- The moving platform of a belt-driven slide: it joins four wheels, a motor bracket and the payload.
- Datum: the rail's centre line, x along it, z up.
- Wheels in front, at x ±30.5, z ±20. The upper two turn on M5 axles. The lower two sit on adjusters with a 7.15 mm collar, 2.5 mm long, that must turn in the platform.
- For later rails 40, 60 and 80 mm high, the wheels move out to z ±30, ±40 and ±50.
- Motor bracket: flat on the back from z 8 up, 39.5 mm wide, with 13 mm cut off its lower corners; M5 screws at x 0, z 30 and 50; 100 N down, 38 mm behind it.
- Payload: bracket on the back, M5 screws at x ±10, z −20; 1.5 kg.
- End stops meet the side edges at x ±44, z 0, with 180 N over 15 mm².
- The customer needs spare M5 holes and somewhere to pass a strap.
- 500 a year, indoors.

All the interfaces but the end stops lie on two parallel faces, so a flat plate does the job: 3 mm 6061-T6, laser-cut and anodised. The stops set the width at 88 mm. The outermost wheel row at 50 mm, with metal round it, leads to 127 mm of height.

The stop's 180 N over 15 mm² of edge makes 12 MPa, so 3 mm is ample there. It also exceeds the 2.5 mm collar, so the axle's head clamps the plate and not the adjuster.

Holes are drilled in one set-up after the laser, because the collars need a true 7.2 mm hole and the wheels a true pattern. Rows at 20, 30, 40 and 50 mm carry 5.1 mm holes above and 7.2 mm holes below. More M5 holes at x ±10 and ±20.5 serve the payload.

The strap passes through two upright slots, 20 × 5 mm, at x ±10, z −47. A single 36 × 5 mm slot at z 14 would give it no proper place: the motor bracket covers the middle 25.5 mm there and would leave about 5 mm open at each end. Such a slot would also leave only 0.95 mm under three spare holes at z 20. The two upright slots have at least 3.9 mm of metal all round. The designer of the payload's bracket is asked to end it above them, at z −37.

The rows of holes weaken the plate in bending: the one at z 30, level with the motor bracket's lower screw, leaves 52.3 of its 88 mm. So the 100 N load on the motor bracket needs a test.

CAD program (build123d, mm):

```python
"""Carriage plate, drawn flat: y here is the brief's z, and z here runs from the plate's back to its front."""

from build123d import *

M5_HOLE = 5.1
RAIL_SIZE = 20
SLOT_MOUTH = 9  # across the 45 degree bevels
RAIL_TOP = RAIL_SIZE / 2
TYRE_D = 24
TYRE_CROWN = 5  # the flat between the 45 degree flanks, on which the belt's back runs
COLLAR_HOLE = 7.2
WHEEL_X = 30.5
WHEEL_Z = RAIL_TOP - SLOT_MOUTH / 2 + TYRE_D / 2 + TYRE_CROWN / 2  # flanks on the bevels
PLATE = 3
CARRIAGE_WIDTH, CARRIAGE_HEIGHT, CARRIAGE_CORNER = 88, 127, 3
GRID = 10
MOUNT_X = 20.5
WHEEL_ROWS = [WHEEL_Z + k * GRID for k in range(4)]  # for rails 20 to 80 high
STRAP_SLOT_LENGTH, STRAP_SLOT_WIDTH, STRAP_SLOT_Z = 20, 5, -47  # two, upright, clear of the motor bracket
CARRIAGE_M5_HOLES = [
    *[(x, z) for x in (-WHEEL_X, 0, WHEEL_X) for z in WHEEL_ROWS],
    *[(x, side * z) for x in (-MOUNT_X, MOUNT_X) for side in (-1, 1) for z in (GRID, *WHEEL_ROWS[1:])],
    *[(x, side * z) for x in (-GRID, GRID) for side in (-1, 1) for z in WHEEL_ROWS[:2]],
    *[(x, 0) for x in (-MOUNT_X, -GRID, 0, GRID, MOUNT_X)],  # behind the rail
    (0, -GRID),
]
CARRIAGE_COLLAR_HOLES = [(x, -z) for x in (-WHEEL_X, 0, WHEEL_X) for z in WHEEL_ROWS]

with BuildPart() as plate:
    with BuildSketch():
        RectangleRounded(CARRIAGE_WIDTH, CARRIAGE_HEIGHT, CARRIAGE_CORNER)
        with Locations((-GRID, STRAP_SLOT_Z), (GRID, STRAP_SLOT_Z)):
            SlotOverall(STRAP_SLOT_LENGTH, STRAP_SLOT_WIDTH, rotation=90, mode=Mode.SUBTRACT)
    extrude(amount=PLATE)
    with Locations(*CARRIAGE_M5_HOLES):
        Hole(M5_HOLE / 2)
    with Locations(*CARRIAGE_COLLAR_HOLES):
        Hole(COLLAR_HOLE / 2)

result = plate.part
```
